A small one-way valve lets air into a vacuum pump's compressing cell. Its ball needs an end stop, and its slender spring needs a guide. Datum: floor of the pocket in which the part stands, z up.
- Pocket: Ø6.5, 2 deep, with a Ø5 air way leading on through its floor.
- Ball: Ø6, centre at z 24.26 when shut. It may drop 2 mm.
- Spring: wire 0.4, outside Ø6, standing on this part from z 1 to 22.8 with the valve shut.
- From z 7.5 upward all this lies in a Ø8 bore.
- Air comes down round the ball and must reach the air way.
- The ball opens 72 times a second; the spring's force stays below 1 N.
- Humid room air, some oil. One per pump, 3,000 pumps a year.

Ball and lift fix the height: 24.26 − 3 − 2 = 19.26. The loads are tiny, so the choice falls on C360 brass, which turns cleanly at this size and does not rust in humid air.

The body is Ø4.6. The spring's inside is 5.2, which leaves 0.3 all round, so it slides freely but cannot buckle. A foot, Ø6.3 × 1, locates in the pocket and carries the spring, whose force holds the part down without any fastening.

The foot covers the air way's mouth, so the air has to pass through the part. A Ø3 hole, 12 deep, rises from the foot, and two Ø2.5 cross holes at z 5 and 10 open into it. Their four mouths total 19.6 mm² against 7.1 in the central hole, so spring wire lying across them does not throttle the flow. Above the hole the tip stays solid, where the ball strikes.

The model, in OpenSCAD:

```openscad
// Ball stop.

$fn = 96;

AXIS_Z = 138;
DRILL_POINT = 140;
SEAL_RING_T = 1.5;
OFFSET = [-8, -6];  // y and z of the pump cylinder's bore from the pump's shaft: 10 in all
BORE_Z = AXIS_Z + OFFSET[1];
BALLAST_H = 44;
SPRING_SEAT = [6.5, 17];
CHECK_BALL_D = 6;
CHECK_SEAT = 8;
STAND_BORE = 4;
BALLAST_Z = BORE_Z + BALLAST_H;
STAND_Z = BALLAST_Z + SEAL_RING_T;
CHECK_BALL_Z = STAND_Z + CHECK_SEAT - sqrt(pow(CHECK_BALL_D, 2) - pow(STAND_BORE, 2)) / 2;
// the lists below are pairs: diameter, then length or heights
BALL_LIFT = 2;
BALL_STOP_D = 4.6;
BALL_STOP_FOOT = [6.3, 1];
BALL_STOP_WAY = [3, 12];
BALL_STOP_VENTS = [2.5, [5, 10]];
BALL_STOP_Z = BALLAST_Z - SPRING_SEAT[1];
BALL_STOP_L = round((CHECK_BALL_Z - CHECK_BALL_D / 2 - BALL_LIFT - BALL_STOP_Z) * 100) / 100;
eps = 0.01;

// Blind hole up from z = 0, ending in the drill's point.
module drilled_hole(d, depth) {
    rotate_extrude()
        polygon([
            [0, -eps],
            [d / 2, -eps],
            [d / 2, depth],
            [0, depth + d / 2 / tan(DRILL_POINT / 2)]
        ]);
}

// From the tip down to the rim of the foot
function ball_stop_profile() =
    let (r = BALL_STOP_D / 2, foot_d = BALL_STOP_FOOT[0], foot_t = BALL_STOP_FOOT[1])
    [
        [r - 0.5, BALL_STOP_L],
        [r, BALL_STOP_L - 0.5],
        [r, foot_t],
        [foot_d / 2, foot_t],
        [foot_d / 2, 0]
    ];

// Guides the spring and ends the ball's lift; the air passes its vents and leaves through its foot
module ball_stop() {
    difference() {
        rotate_extrude()
            polygon(concat([[0, BALL_STOP_L]], ball_stop_profile(), [[0, 0]]));
        drilled_hole(BALL_STOP_WAY[0], BALL_STOP_WAY[1]);
        for (z = BALL_STOP_VENTS[1])
            translate([0, 0, z])
                rotate([0, 90, 0])
                    cylinder(d = BALL_STOP_VENTS[0], h = BALL_STOP_D + 2 * eps, center = true);
    }
}

ball_stop();
```
